- Job: the middle gear of a mower's wheel drive. It takes torque from a small pinion and passes it to the output gear.
- Datum: its own axis, with z = 0 on the lower thrust boss. The upper boss is at z = 14.6 mm.
- Driven by a pinion of module 1, 12 teeth, profile shift +0.3, at z = -2.7 to 5.3, axis 33 mm away.
- Drives a gear of module 1.25, 54 teeth, shift -0.3, at z = 6.3 to 15.3, axis 41.25 mm away.
- Turns on a fixed 5 mm pin, through a pressed-in bronze bush 8.03 mm outside and 12 mm long.
- Worst load: wheel blocked, 8 N m on the 54-tooth gear.
- Runs greased in a closed case, at 180 rpm.
- 20,000 a year.

The centre distances fix the teeth: 2 × 33 - 12 = 54 on the large wheel, and 2 × 41.25 / 1.25 - 54 = 12 on the pinion. Their shifts are opposite to those of their mates.

The pinion sees 8 / 0.03375 = 237 N. On 8 mm of shared face that is 237 / (8 × 1.25 × 0.3) = 79 MPa. Acetal yields near 65 MPa, so the cluster is steel, hardened to 50 HRC.

At 20,000 a year it is pressed from powder, wheel and pinion in one, which avoids cutting teeth and joining two gears. Both sets of teeth run straight along the press axis. The wheel is 5 mm thick and the pinion 9 mm, which leaves 0.3 mm of play at each boss.

The 8 mm seat is ground to H7 after hardening, so that the bush gets an even press fit. About 2.2 mm of steel remains between seat and pinion root. Six 9 mm holes lighten the wheel and leave a rim of over 4 mm under its teeth.

CAD program (build123d, mm):

```python
"""Second cluster. It is drawn from z = 10 to 24; the lower thrust boss, the brief's z = 0, is at z = 9.7 here."""

import math
from build123d import *

LEAST_TAPER = 0.6
LEAST_DRAFT = math.tan(math.radians(LEAST_TAPER))
WALL = 3.0
RIB = 1.6
MODULES, WHEEL_TEETH, PINION_TEETH, SHIFT = (0.8, 1.0, 1.25), (60, 54, 54), 12, 0.3
SECOND_Z = (10, 15, 24)
CLUSTER_BUSH = (8, 12)
BALL_R = 41
BALL_BEARING = (8, 22, 7, 12.5)
BALL_BEARING_Y = 16
BALL_HUB_R = 13.5


def polar(radius, angle, centre=(0, 0)):
    return centre[0] + radius * math.cos(math.radians(angle)), centre[1] + radius * math.sin(math.radians(angle))


def revolved(profile, mode=Mode.ADD, arc=360, start=0):
    """Turns a profile of (r, z) about the piece's z axis."""
    with BuildSketch(Plane.XZ.rotated((0, 0, start))) as section:
        Polygon(*profile, align=None)
    revolve(section.sketch, Axis.Z, arc, mode=mode)


def holes(places, d, mouth, end, lead=0.0, plane=Plane.XY):
    """Straight holes from mouth to end, with a lead-in at the mouth."""
    way = plane.z_dir * math.copysign(1, end - mouth)
    starts = [Plane(plane.from_local_coords((x, y, mouth)), plane.x_dir, way) for x, y in places]
    pin = Solid.make_cylinder(d / 2, abs(end - mouth))
    if lead:
        pin = pin.fuse(Solid.make_cone(d / 2 + lead, d / 2, lead))
    add([pin.moved(start.location) for start in starts], mode=Mode.SUBTRACT)


def between(*sections):
    """A flat-faced solid through polygons that have the same number of corners."""
    sides = [(a[i - 1], a[i], b[i], b[i - 1]) for a, b in zip(sections, sections[1:]) for i in range(len(a))]
    return Solid(Shell([Face(Wire.make_polygon(corners)) for corners in (sections[0], *sides, sections[-1])]))


def rib(a, b, root, tip_a, tip_b=None, thick=RIB):
    """A drafted rib from a to b in plan, standing on the level root."""
    tip_b = tip_a if tip_b is None else tip_b
    side, high = Vector(a[1] - b[1], b[0] - a[0]).normalized(), max(abs(tip_a - root), abs(tip_b - root))

    def section(at, other, tip):
        inward = (Vector(other) - Vector(at)).normalized() * LEAST_DRAFT
        return [Vector(*at, z) + inward * abs(z - root) + side * way * (thick / 2 + LEAST_DRAFT * (high - abs(z - root))) for z, way in ((root, -1), (root, 1), (tip, 1), (tip, -1))]
    return between(section(a, b, tip_a), section(b, a, tip_b))


def raised(outline, root, tip, mode=Mode.ADD, taper=LEAST_TAPER, plane=Plane.XY):
    """Extrudes a flat outline from root to tip along the plane's normal; it narrows on the way."""
    face = outline.moved(plane.offset(root).location)
    way = plane.z_dir * math.copysign(1, tip - root)
    extrude(Face((face if face.normal_at().dot(way) > 0 else -face).outer_wire()), abs(tip - root), way, taper=taper, mode=mode)


def teeth(module, count, shift):
    """An involute spur gear's outline: 20 degree pressure angle, a tooth on +x, 0.12 module of backlash in the pair."""
    pitch, pressure = module * count / 2, math.radians(20)
    base, tip, root = pitch * math.cos(pressure), pitch + module * (1 + shift), pitch - module * (1.25 - shift)

    def half(r):
        roll = math.acos(min(base / r, 1))
        return math.degrees((math.pi / 2 + 2 * shift * math.tan(pressure) - 0.06) / count + math.tan(pressure) - pressure - math.tan(roll) + roll)
    radii, edges = [max(base, root) + (tip - max(base, root)) * t for t in (0, 0.12, 0.35, 0.65, 1)], []
    for i in range(count):
        at, step = 360 * i / count, 360 / count
        edges += [Edge.make_spline([polar(r, at + way * half(r)) for r in radii]) for way in (-1, 1)]
        edges.append(Edge.make_line(polar(tip, at - half(tip)), polar(tip, at + half(tip))))
        edges.append(Edge.make_three_point_arc(polar(radii[0], at + half(radii[0])), polar(root - 0.05 * module, at + step / 2), polar(radii[0], at + step - half(radii[0]))))
    return Face(Wire(edges))


BALL_SEAT = BALL_BEARING[1] / 2 - 0.045


def make_ball_half():
    """Half of the mower's caster ball, a separate piece; the cluster does not use it."""
    seat, inner = BALL_SEAT, BALL_R - WALL
    pole = math.sqrt(BALL_R ** 2 - BALL_HUB_R ** 2)
    with BuildPart() as half:
        with BuildSketch(Plane.XZ):
            with BuildLine():
                RadiusArc((BALL_HUB_R, pole), (BALL_R - 0.01, 0.4), BALL_R)
                Polyline((BALL_R - 0.01, 0.4), (BALL_R - 0.3, 0), (inner, 0))
                RadiusArc((inner, 0), (BALL_HUB_R + 1.2, math.sqrt(inner ** 2 - (BALL_HUB_R + 1.2) ** 2)), -inner)
                Polyline((BALL_HUB_R + 1.2, math.sqrt(inner ** 2 - (BALL_HUB_R + 1.2) ** 2)), (BALL_HUB_R + 0.4, BALL_BEARING_Y - WALL), (seat - 1.5, BALL_BEARING_Y - WALL), (seat - 1.6, BALL_BEARING_Y - WALL / 2), (seat - 1.5, BALL_BEARING_Y),
                         (seat, BALL_BEARING_Y), (seat, BALL_BEARING_Y + 3), (seat + 0.05, BALL_BEARING_Y + BALL_BEARING[2]), (seat + 0.5, BALL_BEARING_Y + BALL_BEARING[2] + 1),   # seat for a 608
                         (seat + 0.7, pole - 3), (seat + 0.3, pole - 2.2), (seat + 0.4, pole - 0.8), (seat + 0.7, pole), (BALL_HUB_R, pole))   # bead for the plug
            make_face()
        revolve(axis=Axis.Z)
        with BuildPart(mode=Mode.PRIVATE) as ribs:
            add([rib(polar(BALL_HUB_R - 0.5, 15 + 60 * i), polar(inner + 1, 15 + 60 * i), inner, BALL_BEARING_Y - 2, -2.5, 1.4) for i in range(6)])
            Sphere(inner + 1, mode=Mode.INTERSECT)
            revolved([(inner - 0.1, 0), (inner - 0.7, -3), (BALL_R, -3), (BALL_R, 0)], Mode.SUBTRACT)
        add(ribs.part)
    return half.part


half = make_ball_half()

low, step, top = SECOND_Z
with BuildPart() as cluster:
    raised(teeth(MODULES[1], WHEEL_TEETH[1], -SHIFT), low, step, taper=0)
    raised(teeth(MODULES[2], PINION_TEETH, SHIFT), step, top, taper=0)
    holes([polar(16.5, 30 + 60 * i) for i in range(6)], 9, low, step)
    holes([(0, 0)], CLUSTER_BUSH[0], low, top)

result = cluster.part
```
